- Cools a 5 V regulator that loses up to 1.0 W in still air at 30 °C. Technicians work beside it, so keep it within 40 K of the air.
- Regulator: insulated TO-220 package, 10.2 mm wide, lying flat, one M3 screw through its tab. Datum: that screw, at the sink's underside. The package runs from 3.3 mm ahead of it to 12.7 mm behind; its leads leave to the rear.
- Support: a hexagon spacer, 5 mm across flats, under the same screw.
- A circuit board lies 10.4 mm below the datum, from 5 mm behind the screw onward.
- Quantity: five a year.

One watt in still air calls for surface more than for mass. The sink is sawn from a finned 6063 aluminium profile, so the only other machining is one 3.2 mm hole. Black anodising helps it radiate.

A 2 mm web carries three fins on each side, 1.4 mm thick. The inner four are 13 mm high and the outer two 8 mm. Over a 23 mm length this gives about 40 cm². At 8 W/m²K, 1.0 W warms it by about 31 K. That is inside the limit but still to be tested, since air moves slowly in the 2.3 mm gaps between fins.

The inner fins leave a channel 18.6 mm wide, so the 10.2 mm package lies flat with room for a screwdriver. The sink runs from 9 mm ahead of the screw to 14 mm behind it, which covers the whole package and leaves the leads free. The fins also reach 3.5 mm below the web, still 6.9 mm above the board. The spacer stands between them.

The model, in build123d:

```python
"""Black sink. Its origin is the screw hole, on the underside of the web."""

from build123d import *

PCB_HOLE = 3.2
SINK_L, SINK_FRONT, SINK_WEB, SINK_FIN = 23, 9, 2, 1.4
SINK_FINS = [(10, -3.5, 9.5), (13.7, -3.5, 9.5), (17.4, -2.5, 5.5)]  # place, bottom, top


def both(xy):
    """A place on the left and its mirror image on the right."""
    return [(-xy[0], xy[1]), xy]


with BuildPart() as sink:
    with BuildSketch(Plane.XZ.offset(SINK_FRONT)):
        Rectangle(2 * SINK_FINS[-1][0], SINK_WEB, align=(Align.CENTER, Align.MIN))
        for x, bottom, top in SINK_FINS:
            with Locations(*both((x, (bottom + top) / 2))):
                SlotOverall(top - bottom, SINK_FIN, rotation=90)
    extrude(amount=-SINK_L)
    Hole(PCB_HOLE / 2)

result = sink.part
```
